This piece links a pipette's thumb cap to its volume spindle, and passes on up to 40 N of push and the turning of the dial. Heights run from the spindle's shoulder at rest, with the dial at 100 µl. Above it the spindle has a 6 mm spigot, 9 mm long, with a flat 2.2 mm from the axis over its top 8 mm and an M2.5 thread in its end. A sleeve with a 10.4 mm bore offers a landing face from 11.4 to 13.9 mm across, 2.4 mm below the datum; it must be met after 12.5 mm of travel. A fixed acetal guide from 1.9 to 12.1 mm has a bore of 13.6 mm, opening to 13.9 mm at the top. The spindle turns in a nut whose end face, 8 to 9.9 mm across, is 11.9 mm below the datum; the dial lowers the spindle 1.25 mm a turn, and the knob's foot must meet the nut after 9.5 turns to stop the dial at its low end. The cap hangs 6 mm below the knob's top, turns it by ten keys 1.2 mm wide at 6.1 mm radius, and snaps on by three nibs at 7.47 mm radius. It must clear the handle, 14.1 mm up, after 15.5 mm of travel. Yearly need: 20,000.

The travel sets the length. The cap's lower edge must start above 14.1 + 15.5 = 29.6 mm, and the knob stands 6 mm higher, so it is made 36.1 mm long for 0.5 mm of clearance. The step that lands on the sleeve sits at 12.5 − 2.4 = 10.1 mm. Below it a 10 mm stem passes through the sleeve, and its foot, level with the datum, stops the dial on the nut after 11.9 / 1.25 = 9.5 turns. Contact over 11.4 to 13.1 mm across gives 40 / 33 = 1.2 MPa.

The guide is acetal too, and dry acetal on acetal squeaks and wears, so the body needs a film of PFPE grease at assembly. Above the step it grows only from 13.1 to 13.6 mm. It is moulded hollow from the top, which keeps the body's wall near 1.7 mm and lets the M2.5 screw in. At the flange the wall is 2.6 mm, and the cap hides any sink there. The screw clamps a 1.7 mm floor onto the spindle's end, and a flat in the bore carries the torque.

At the top are ten slots for the cap's keys, and a flange of 7.7 mm radius. The nibs catch under it, round a land of 7.3 mm radius.

The model, in OpenSCAD:

```openscad
// Plunger knob.

$fn = 96;

LEAD = 1.25;
TURNS = 9;
OVERRUN = 0.5;
WALL = 1.8;
STOP_X = 190;
CAP_X = 238.5;
CAP_FACETS = 10;
KNOB_R = 6.8;
KNOB_STEP_X = 218.5;
KNOB_FLANGE_R = 7.7;
KNOB_TOP_X = 244.5;
CAP_KEY_R = 6.1;
CAP_KEY_W = 1.2;
NUT_NECK = 6.5;
SHANK_D = 6;
FLAT = 2.2;
SPIGOT_L = 9;
KNOB_X = STOP_X + NUT_NECK + (TURNS + OVERRUN) * LEAD;
KEY_FLATS = [24, 8];
KNOB_FLOOR = 1.7;

step = KNOB_STEP_X - KNOB_X;
head = CAP_X - KNOB_X;
top = KNOB_TOP_X - KNOB_X;
bore = SHANK_D / 2 + 0.03;
floor_z = SPIGOT_L + KNOB_FLOOR;

// Revolves [radius, z] about z.
module turned(points) {
    rotate_extrude() polygon(points);
}

module knob() {
    difference() {
        union() {
            turned([
                [bore + 0.13, 0], [4.85, 0], [5, step], [KNOB_R - 0.25, step],
                [KNOB_R, head], [7.28, head], [7.32, head + 0.95], [KNOB_FLANGE_R, head + 0.95],
                [KNOB_FLANGE_R - 0.06, top - 0.8], [KNOB_FLANGE_R - 0.5, top], [5.1, top],
                [4.85, step + WALL], [3.3, step + WALL], [3.2, floor_z],
                [1.4, floor_z], [1.4, SPIGOT_L], [bore, SPIGOT_L]
            ]);
            // flat for the spindle
            translate([FLAT + 0.03, -2.5, SPIGOT_L - KEY_FLATS[1] + 0.5])
                cube([1.5, 5, KEY_FLATS[1]]);
        }
        // slots for the cap's keys
        for (i = [0 : CAP_FACETS - 1])
            rotate([0, 0, i * 360 / CAP_FACETS])
                translate([CAP_KEY_R, 0, top])
                    cube([3.6, CAP_KEY_W + 0.2, 4], center = true);
    }
}

knob();
```
